Design a black trim panel for the rear roof of an orange toy aircraft. It covers openings over the battery bay and carries on the lines of the roof.

From the centre plane (x), rearward (y) and up from the floor (z): the panel's seat slopes from z = 43 at y = 21 to z = 41 at y = 43.6. One opening in it lies within x = ±9.4 and y = 21.6 to 41, and one on each side within x = 13.5 to 16.3 and y = 21.6 to 37. At x = 5.2 to 8.8 a notch for the stub of the panel's gate cuts the seat's front edge back to y = 21.8, and the roof's end up to z = 44.5. Two 3 mm pegs at (±11.5, 29.8) rise to z = 44.2. The roof ends at y = 21 with a crown, from z = 46.2 in the middle to 45.9 at x = ±13, and bevels down to (±18.7, 43.8); its outer edges are rounded to 1 mm. The body's sides, at z = 31.5, run from x = ±19.4 at y = 20 to ±17.2 at y = 43.6 with 7.8 mm corners, and lean in 4°.

It carries only handling loads. Weight matters, since this flies. No visible fixings. 200,000 a year.

This is a colour break more than a structure, so a glued ABS injection moulding is enough. The upper face starts 0.1 mm behind the step and falls to z = 42.4 at the tail. Its sides follow the body's outline and lean.

The front edge carries on the roof's lines. A flat one would lie 46.2 - 45.9 = 0.3 mm low in the middle, so it is crowned to z = 46.2, and the louvre's ribs start at that height too. A bevel that fell 2.1 mm in 6.5 mm instead of 5.7 would stand 0.25 mm proud at the sides, so it runs toward z = 43.8 at x = ±18.7, as the roof's does. Its outer edges are rounded to 1 mm like the roof's; the round runs out at the tail's corners.

At the front the panel is up to 46.2 - 43 = 3.2 mm deep. Left solid, that would sink and add weight, so pockets are cored from the hidden underside. The rim round them and the land round the knobs sit on the seat and take the glue.

The roofs of the two pockets ahead of the knobs slope with the upper face, 1.2 mm beneath it. Level roofs at z = 43.6 would leave a skin from 2.2 mm at the inner front corner, which could still sink, to 0.25 mm at the outer rear one, which might not fill. Round the peg holes (7.6 - 3.1) / 2 = 2.25 mm of plastic stays, so the knobs of the first mouldings must be checked for sink marks.

Two round knobs, 7.6 mm across at the top, stand over the pegs. They give depth for 3.1 mm blind holes, which place the panel while the glue sets and don't show from above. A low ridge runs from each knob to the tail. Between them is a blind louvre 11 mm wide, with three ribs 0.4 mm high; it is decoration.

The model, in CadQuery:

```python
"""Tail deck."""

import math
import cadquery as cq

DRAFT = 1.0
RIB_DRAFT = 0.6
GAP = 0.1  # between fixed mouldings
WAIST_SEAM = 31.5
SPINE = [(21, -25), (21, -12), (19.4, 20), (17.2, 43.6)]
SPINE_R = 7.8  # at the tail's corners
SPINE_DRAFT = 4
EDGE_R = 1
DECK_Y, DECK_SEAT = 21, (43, 41)  # the seat's height at its front and at the tail
DECK_SKIN = 1.2  # over the pockets ahead of the knobs
KNOB, KNOB_D, KNOB_Z, KNOB_PEG = (11.5, 29.8), 7.6, 45.8, 3
LOUVRE_W, LOUVRE_END, LOUVRE_Z = 11, 30, 43.6
BOTH = (1, -1)


def tan(degrees):
    return math.tan(math.radians(degrees))


def pocket(x0, x1, y0, y1, r):
    """The core of a pocket with rounded corners, narrowing upward by the draft angle."""
    plan = cq.Sketch().rect(x1 - x0, y1 - y0).vertices().fillet(r)
    return cq.Workplane("XY", origin=((x0 + x1) / 2, (y0 + y1) / 2, 40)).placeSketch(plan).extrude(6, taper=DRAFT)


def notch(x, y, width, length, root, tip):
    """A drafted core, centred on (x, y), that has these sizes at its tip, below the root."""
    high = root - tip
    grow = 2 * high * tan(RIB_DRAFT)
    plane = cq.Plane(origin=(x, y, root), xDir=(1, 0, 0), normal=(0, 0, -1))
    return cq.Workplane(plane).rect(width + grow, length + grow).extrude(high, taper=RIB_DRAFT)


def across(profile, x0=-70, x1=70):
    """A (y, z) profile extruded along x."""
    return cq.Workplane("YZ", origin=(x0, 0, 0)).polyline(profile).close().extrude(x1 - x0)


def spine():
    points = [*SPINE, *[(-x, y) for x, y in reversed(SPINE)], SPINE[0]]
    plan = cq.Sketch().polygon(points).vertices(">Y").fillet(SPINE_R)
    return cq.Workplane("XY", origin=(0, 0, WAIST_SEAM)).placeSketch(plan).extrude(54 - WAIST_SEAM, taper=SPINE_DRAFT)


def deck_seat(y):
    return DECK_SEAT[0] + (DECK_SEAT[1] - DECK_SEAT[0]) * (y - DECK_Y) / (SPINE[-1][1] - DECK_Y)


def over_deck_seat():
    return across([(DECK_Y, deck_seat(DECK_Y)), (60, deck_seat(60)), (60, 60), (DECK_Y - 0.5, 60)])


def deck_section(y, top, x0, z0, z1):
    """The deck's section at y: a crown, and bevels from (x0, z0) to a rounded edge at the height z1 on the body's sides."""
    (xa, ya), (xb, yb) = SPINE[-2:]
    lean = tan(SPINE_DRAFT) / math.cos(math.atan2(xa - xb, yb - ya))

    def side(z):
        return xa + (xb - xa) * (y - ya) / (yb - ya) - (z - WAIST_SEAM) * lean + 0.01  # a hair outside, for the spine to trim

    wire = (
        cq.Workplane("XZ", origin=(0, y, 0))
        .moveTo(x0, z0)
        .threePointArc((0, top), (-x0, z0))
        .lineTo(-side(z1), z1)
        .lineTo(-side(38), 38)
        .lineTo(side(38), 38)
        .lineTo(side(z1), z1)
        .close()
        .val()
    )
    face = cq.Face.makeFromWires(wire)
    return face.fillet2D(EDGE_R, [v for v in face.Vertices() if abs(v.Z - z1) < 1e-4]).outerWire()


def ridge_section(x, y, z):
    points = [(4, z - 1.6), (1.5, z), (-1.5, z), (-4, z - 1.6)]
    return cq.Workplane("XZ", origin=(x, y, 0)).polyline(points).close().val()


(knob_x, knob_y), tail = KNOB, SPINE[-1][1]
sections = [(DECK_Y + GAP, 46.2, 13, 45.9, 43.9), (tail, 42.4, 11, 42.2, 41.95)]  # y, the crown's height, x and z of the bevel's upper edge, and z of its outer edge
body = cq.Workplane(obj=cq.Solid.makeLoft([deck_section(*each) for each in sections], True))
under_skin = body.translate((0, 0, -DECK_SKIN))

part = body
for side in BOTH:  # a low ridge runs from each knob to the tail
    ridge = cq.Solid.makeLoft([ridge_section(side * knob_x, knob_y, 45), ridge_section(side * 10, tail, 43.1)], True)
    part = part.union(cq.Workplane(obj=ridge))
part = part.intersect(spine())

for side in BOTH:
    high = KNOB_Z - 42
    knob = cq.Solid.makeCone(KNOB_D / 2 + high * tan(5), KNOB_D / 2, high, cq.Vector(side * knob_x, knob_y, 42))
    part = part.union(cq.Workplane(obj=knob).faces(">Z").edges().fillet(0.5))
part = part.intersect(over_deck_seat())

for side in BOTH:
    dish_r = (KNOB_D - 3.4) / 2
    dish = cq.Solid.makeCone(dish_r, dish_r + 0.5 * tan(50), 0.5, cq.Vector(side * knob_x, knob_y, KNOB_Z - 0.4))
    part = part.cut(cq.Workplane(obj=dish))
    part = part.cut(notch(side * (knob_x + 3.7), knob_y - 0.75, 2.6, 2.5, KNOB_Z + 1, KNOB_Z - 1.2))

# the louvre: a ramp that sinks toward the tail, with three ribs that start level with the roof
ramp = [(DECK_Y, 45.8), (LOUVRE_END, LOUVRE_Z - 0.3), (LOUVRE_END + 0.2, 48), (DECK_Y, 48)]
pitch = (LOUVRE_W + 0.8) / 4
for k in range(4):
    x = k * pitch - LOUVRE_W / 2
    part = part.cut(across(ramp, x, x + pitch - 0.8))
part = part.cut(across([(y, z + 0.4) for y, z in ramp], -LOUVRE_W / 2, LOUVRE_W / 2))

under_louvre = across([(20, 40), (32, 40), (32, LOUVRE_Z - 1.9), (20, 44.7)])
part = part.cut(pocket(-6.5, 6.5, DECK_Y + 1.4, LOUVRE_END, 1).intersect(under_louvre))
for side in BOTH:
    part = part.cut(pocket(side * 12.4 - 4.6, side * 12.4 + 4.6, DECK_Y + 1.4, knob_y - 3.4, 1).intersect(under_skin))

under_tail = across([(30, 40), (42, 40), (42, 41.5), (30, 43.3)])
hollow = (-7, 7, LOUVRE_END + 1.6, tail - 4, 1), (-12, 12, knob_y + 3.2, tail - 3, 1.5)
for plan in hollow:
    part = part.cut(pocket(*plan).intersect(under_tail))

peg_holes = (
    cq.Workplane("XY", origin=(0, 0, 40))
    .pushPoints([(side * knob_x, knob_y) for side in BOTH])
    .circle((KNOB_PEG + GAP) / 2)
    .extrude(KNOB_Z - 1.4 - 40)
)
part = part.cut(peg_holes)

result = part
```
